Inside a hollow stop screw runs a pin that carries the moment of contact to an inductive sensor at the other end. The screw is 87 mm long from its striking face to the sensor's face. Its bore is 4.2 mm, opening to 7.5 mm over the last 11 mm, where a spring pushes the pin towards the striking face.

The sensor switches at 1.5 mm. It must be clearly off when the pin is free and clearly on when the screw's face touches, and the pin must never hit it. The pin mustn't fall out of the screw, and has to go in from the sensor's end. Contact comes about three million times a year, in dry indoor air. Quantity: 300 yearly.

The sensor's 1.5 mm switching point should lie well inside the pin's movement. I let the pin stand 2 mm out of the striking face and make it 86.5 mm long. Free, its tail is 2.5 mm from the sensor; on contact it is 0.5 mm away, and it can go no further because the screw's own face has landed.

Inductive sensors respond best to magnetic steel, so the pin is 420 stainless, which is magnetic and doesn't rust easily. It is ground 4 mm bar, left soft so that the groove turns easily, and slides in the 4.2 mm bore.

The groove, 3.2 mm at the root and 0.65 mm wide, starts 78 mm from the front end. Its E-clip rests on the step in the bore, which keeps the pin in, and gives the spring a seat. Both ends have 0.3 mm chamfers.

CAD program (CadQuery, mm):

```python
"""Long sensing pin."""

import cadquery as cq

MOUTH = 0.3  # chamfer at both ends of the pin
STOP_M8_LONG = (8, 74, 10, 5)
TAIL_L = 8
PIN_D, PIN_WAY_D, PIN_PROUD, PIN_TRAVEL = 4, 4.2, 2, 2.5
SPRING_ROOM_L = 11
E_CLIP_ROOT = 3.2
E_CLIP_SLOT = 0.65


def groove(body, root, outer, start, width):
    """A ring-shaped cut about z."""
    return body.cut(ring(root, outer, width).translate((0, 0, start)))


def ring(inner, outer, length):
    return cq.Workplane("XY").circle(outer / 2).circle(inner / 2).extrude(length)


def stop_length(size):
    return size[1] + size[3] + TAIL_L


size = STOP_M8_LONG

pin = (
    cq.Workplane("XY", origin=(0, 0, -PIN_PROUD))
    .circle(PIN_D / 2)
    .extrude(PIN_PROUD + stop_length(size) - PIN_TRAVEL)
    .faces("<Z or >Z")
    .edges()
    .chamfer(MOUTH)
)
pin = groove(pin, E_CLIP_ROOT, PIN_WAY_D, stop_length(size) - SPRING_ROOM_L, E_CLIP_SLOT)

result = pin
```
